Subject: the neck between a bell jar and its window flange.

The jar is a 304 cylinder, 250 inside radius and 254 outside, pumped to 5e-8 mbar. At height 219 it has a round opening of 114, whose axis is square to the jar's. The window flange, also 304, is 150 across with a clear bore of 102, and its flat back stands 270 from the jar's axis. The neck joins the two, vacuum tight, and must not narrow the view.

The jar rises 530 on each run past a deck of 238 radius that stays behind, so nothing may reach in beyond the jar's wall. Flakes of metal film are vacuumed out after every run; leave no ledge for them.

The load is the atmosphere, on the neck's outside and on the whole window. Quantity: 25 a year.

A piece of 304 tube does this, 114 outside to fill the opening, with a 4 mm wall. That leaves a bore of 106, so the flange's 102 still sets the view. The wall is as thick as the jar's, which suits the weld between them.

Strength is no issue. The atmosphere pushes the window in with 0.101 × π × 57² = 1.03 kN, and over 1380 mm² of tube wall that is 0.75 MPa.

The outer end is sawn square for the flange's back. The inner end is milled to the jar's inside radius of 250, so the tube is 20 long at top and bottom and 26.6 at its sides. If it were cut square at the longer size, it would stand 6.6 into the jar at top and bottom, halfway to the deck's rim, and hold flakes. Flush, it can also be welded and cleaned from the vacuum side.

The part in FreeCAD (millimetres):

```python
"""Viewport tube. The origin lies on its own axis at the flange's back, 270 from the jar's axis; z points outward and y up."""

from math import sqrt
import FreeCAD as App
import Part
from FreeCAD import Vector

JAR_R = 254
JAR_WALL = 4
VIEW_TUBE_D = 114
VIEW_D = 150
VIEW_FLANGE_AT = 270
Y, Z = Vector(0, 1, 0), Vector(0, 0, 1)


def boss(d, start, end, at=(0, 0, 0), axis=Z):
    return Part.makeCylinder(d / 2, end - start, Vector(*at) + axis * start, axis)


def ring(outside, bore, start, end, axis=Z):
    return boss(outside, start, end, axis=axis).cut(boss(bore, start, end, axis=axis))


inner_wall = sqrt((JAR_R - JAR_WALL) ** 2 - (VIEW_TUBE_D / 2) ** 2)
tube = ring(VIEW_TUBE_D, VIEW_TUBE_D - 8, inner_wall - VIEW_FLANGE_AT - 1, 0)
jar = boss(2 * (JAR_R - JAR_WALL), -VIEW_D, VIEW_D, (0, 0, -VIEW_FLANGE_AT), Y)

result = tube.cut(jar)
Part.show(result)
```
